A cast epoxy post, 140 mm high, insulates 12 kV copper from an earthed steel frame. It needs a strong thread in its foot, round which the resin is cast under pressure.
- The thread's mouth lies flush with the foot, on the post's axis.
- An M12 bolt comes through the frame and reaches 19.5 mm into the post.
- A short circuit pushes the post sideways with 500 N at 198 mm above the foot. The foot is 70 mm across, so the bolt is pulled with 500 x 198 / 35 = 2.8 kN. The bolt's tightening torque must be held too.
- Resin must not get into the thread.
- The post's core is 56 mm across.
- Live metal begins on the same axis, 116 mm above the foot; the post is tested with 75 kV impulse.
- 18,000 a year, nine per switch.

Brass C360 turns and taps quickly, which counts at 18,000 a year. The insert is turned and knurled from bar, 22 mm across and 32 mm long.

The pull of 2.8 kN spreads over π x 22 x 32 = 2,210 mm² of resin, or 1.3 MPa. Tightening pulls harder: at 40 N m the bolt draws on the insert with about 40 / (0.2 x 0.012) = 16,700 N, or 16.7 kN. Together that is at most 19.5 kN, or 8.8 MPa, and cast epoxy shears at some 40 MPa. So 40 N m is safe for the resin, and it keeps the foot pressed on the frame. A groove at mid-length, 0.8 mm deep, fills with resin and locks the insert lengthwise; the knurl holds it against the bolt's torque. Round it, the core still has 17 mm of resin.

The M12 hole is blind and 27 mm deep. That is 7.5 mm more than the bolt uses, so the tap has room to run out. The 5 mm floor keeps resin out of the thread during casting.

The inner end faces live metal 84 mm away. Its rim has a radius of 2.5 mm, because a sharp edge there would concentrate the electric field in the resin.

The model, in OpenSCAD:

```openscad
// Foot insert.

$fn = 96;

THREAD = 12;
OUTSIDE = 22;
LENGTH = 32;
ROUND = 2.5;  // radius of the closed end
INSERT_COVE = 3;
INSERT_FLOOR = 5;
GROOVE = 0.8;  // depth of the groove
eps = 0.01;

// The half section, with its rounded end up
module half_section() {
    difference() {
        hull() {
            square([OUTSIDE / 2, LENGTH - ROUND]);
            square([OUTSIDE / 2 - ROUND, LENGTH]);
            translate([OUTSIDE / 2 - ROUND, LENGTH - ROUND])
                circle(r = ROUND);
        }
        translate([OUTSIDE / 2 - GROOVE + INSERT_COVE, LENGTH / 2])
            circle(r = INSERT_COVE);
    }
}

// Its groove and knurl anchor it in the resin, and its round end eases the field; the knurl is not drawn
module insert() {
    difference() {
        rotate_extrude()
            half_section();
        translate([0, 0, -eps])
            cylinder(d = THREAD, h = LENGTH - INSERT_FLOOR + eps);
    }
}

insert();
```
